Seal the lid of a pool robot's battery and motor case against 2 m of water, for years, with the lid seldom opened.

The case has a groove 3.8 mm wide and 2.3 mm deep in its flange. The groove's centreline is a rectangle of 129.8 x 99.8 mm with 10 mm corner radii. The lid's flange is flat and comes down metal-free, plastic on plastic, so the groove depth sets the squeeze. Twelve 2.9 mm screws outside the groove pull it shut, at most about 43 mm apart. The flanges are only 3.5 and 4.4 mm thick, so a hard seal would bow them between screws. The case warms a little when the motors run. We need 40,000 a year.

Thin plastic flanges with screws up to 43 mm apart call for a soft seal that keeps its spring. Silicone does that, and it doesn't mind the warmth.

I choose a round cord of 3 mm. In the 2.3 mm groove it is squeezed by 0.7 mm, or 23%, which leaves something in hand when the rubber takes a set and the lid bows. Its section is 7.1 mm² against the groove's 8.7, so it fills about four fifths and the lid can still close fully.

Cut cord would be cheaper to start with, but its glued joint is the first place to leak. The ring is therefore pressed in one piece, to the groove's own centreline, so it lies in without stretching at the corners. The mould parts at half the cord's height. Any flash then points at the groove's side walls, away from the top and bottom lines that seal.

The model, in FreeCAD:

```python
"""Gasket."""

import FreeCAD as App
import Part
from FreeCAD import Vector

GASKET_X = 64.9
GASKET_Y = 49.9
GASKET_CORNER = 10
GASKET_CORD = 3


def gasket_line():
    x, y, r = GASKET_X, GASKET_Y, GASKET_CORNER
    up = Vector(0, 0, 1)
    return Part.Wire([
        Part.makeLine(Vector(-x + r, -y, 0), Vector(x - r, -y, 0)),
        Part.makeCircle(r, Vector(x - r, -y + r, 0), up, 270, 360),
        Part.makeLine(Vector(x, -y + r, 0), Vector(x, y - r, 0)),
        Part.makeCircle(r, Vector(x - r, y - r, 0), up, 0, 90),
        Part.makeLine(Vector(x - r, y, 0), Vector(-x + r, y, 0)),
        Part.makeCircle(r, Vector(-x + r, y - r, 0), up, 90, 180),
        Part.makeLine(Vector(-x, y - r, 0), Vector(-x, -y + r, 0)),
        Part.makeCircle(r, Vector(-x + r, -y + r, 0), up, 180, 270),
    ])


path = gasket_line()
start = Vector(-GASKET_X + GASKET_CORNER, -GASKET_Y, 0)
cord = Part.Wire([Part.makeCircle(GASKET_CORD / 2, start, Vector(1, 0, 0))])
gasket = path.makePipeShell([cord], True, False)

result = gasket
Part.show(result)
```
